Behind the front plate of a microwave oven, a plastic latch holder catches the door's two hooks. It needs something stiff to stand on.

- The front plate is 0.8 mm steel. Its back face is the datum for depth.
- The holder's flat back stands square to the front plate; this plane is the datum sideways. The holder is fixed at three points, 21.2 mm behind the front plate, at heights of 0, 50 and 133 mm.
- The holder must be adjustable in depth by its own slots.
- On the holder's side, the front plate is cut away for the hooks from 4.6 mm off the plane.
- On the other side, a flange of the cavity wall lies on the front plate up to 17.3 mm from the plane.
- A pull on the shut door draws the holder forward with 145 N, 7.7 mm off the plane.

Needed: 100,000 a year, in warm air.

An angle does the job: one leg on the front plate, the other along the holder's back. Its direction matters. The hooks' openings begin 4.6 mm away on the holder's side, so the foot turns the other way. At about 15 mm it ends short of the cavity wall's flange.

The pull acts forward, so it presses the rail's bend against the front plate. As it acts 7.7 mm to the side, it also lifts the foot's welds. The bend is rounded and meets the plate 2 mm from the plane, so the pull has a lever of 9.7 mm and welds in the middle of the foot's flat one of 6.8 mm. Together they take 145 x 9.7 / 6.8, or about 210 N, which is little for a row of spots. The standing leg reaches 28.5 mm back, which leaves 7 mm behind the fixing points. At 230 mm, the rail is much longer than the 133 mm between the outer screws and spreads the pull over the thin plate.

It is 1 mm low-carbon steel from a progressive die, with one bend. Three 2.7 mm pilot holes take 3.5 mm tapping screws. They are plain round holes, because the holder has the slots. The rail is powder coated with the body.

The part in CadQuery (millimetres):

```python
"""Latch rail.

The origin is the middle of the oven front's lower edge; y runs rearward and z up.
The front plate's back face is at y = 34.8, the holder's back at x = 158.35
and the lowest fixing point at z = 205.
"""

import cadquery as cq

DOOR_Z = 234
SHEET = 0.8
STOUT = 1
WALL = 2.5
SMALL, MEDIUM, LARGE = 2.9, 3.5, 4.2  # tapping screws
PILOT = {SMALL: 2.2, MEDIUM: 2.7, LARGE: 3.3}  # plain holes in sheet, where the maker draws a collar round each
FRONT = 34
CAVITY_H = 210
BEHIND = FRONT + SHEET
HOOK_X = 166
SWITCH_T = 10.3
HOLDER_X = HOOK_X - SWITCH_T / 2
SCREWS = {"holder": [(FRONT + 22, z) for z in (205, 255, 338)]}

x, y = HOLDER_X - WALL - STOUT / 2, BEHIND + STOUT / 2
t = STOUT
rail = (
    cq.Workplane("XY", origin=(0, 0, DOOR_Z))
    .moveTo(x - 15, y - t / 2)
    .lineTo(x - 1.5 * t, y - t / 2)
    .tangentArcPoint((2 * t, 2 * t))  # outside of the bend
    .lineTo(x + t / 2, y + 28)
    .lineTo(x - t / 2, y + 28)
    .lineTo(x - t / 2, y + 1.5 * t)
    .tangentArcPoint((-t, -t))  # inside of the bend
    .lineTo(x - 15, y + t / 2)
    .close()
    .extrude(CAVITY_H / 2 + 10, both=True)
)
holes = (
    cq.Workplane("YZ", origin=(HOLDER_X, 0, 0))
    .pushPoints(SCREWS["holder"])
    .circle(PILOT[MEDIUM] / 2)
    .extrude(-6)
)

result = rail.cut(holes)
```
